Three cables, 4.5 mm thick and 10 mm apart, leave an electronics box through a notch in its 2 mm wall, and the gap round them must be closed against spray. The notch is 30 mm wide at its closed end, 10 mm above the base plate, and its flanks open toward the plate at 5 degrees each. When the box is screwed down, a sponge gasket fills the lowest 1.3 mm. The cables already have plugs on and must be laid in from the open side, midway between gasket and notch end. Each drone has two such notches, so 1,000 pieces a year.

Plugs won't pass a closed hole, so each of the three 4.5 mm holes has a slit down to the lower edge. The cables are laid in from there, and the slits shut when the box presses the seal on its gasket.

That needs some excess. The piece follows the notch's 5 degree flanks but is 0.8 mm wider, and it stands 1 mm higher than the notch, so it is squeezed from both sides and from above. The wedge shape also lets it be pushed in from the open side without rolling up.

The outline is the same through its depth, so it is die cut from 3 mm EPDM sheet, and no mould is needed. At 3 mm it is thicker than the wall, which gives the cables a longer grip. The holes lie 5.65 mm above the plate, halfway up the free height.

The model, in CadQuery:

```python
"""Box seal. Glued in a notch of the drive box. Three leads are laid in through its slits, which shut when the box squeezes it on the gasket."""

import math
import cadquery as cq

SEAL_T = 3
SEAL_GRIP = 0.8
SEAL_SLIT = 0.1
BOX_LEAD = 4.5
BOX_NOTCH = (30, 10)
BOX_GAP = 1.3


def tan(a):
    return math.tan(math.radians(a))


BOX_NOTCHES = (-10, 0, 10)
BOX_LEAD_Z = (BOX_GAP + BOX_NOTCH[1]) / 2
BOX_SEAL = [(s * ((BOX_NOTCH[0] + SEAL_GRIP) / 2 + (BOX_NOTCH[1] - y) * tan(5)), y) for s, y in ((-1, BOX_GAP), (1, BOX_GAP), (1, BOX_NOTCH[1] + 1), (-1, BOX_NOTCH[1] + 1))]

leads = cq.Workplane("XY").pushPoints([(x, BOX_LEAD_Z) for x in BOX_NOTCHES]).circle(BOX_LEAD / 2).extrude(SEAL_T)
slits = cq.Workplane("XY").pushPoints([(x, BOX_LEAD_Z / 2) for x in BOX_NOTCHES]).rect(SEAL_SLIT, BOX_LEAD_Z).extrude(SEAL_T)

seal = cq.Workplane("XY").polyline(BOX_SEAL).close().extrude(SEAL_T).cut(leads).cut(slits)

result = seal
```
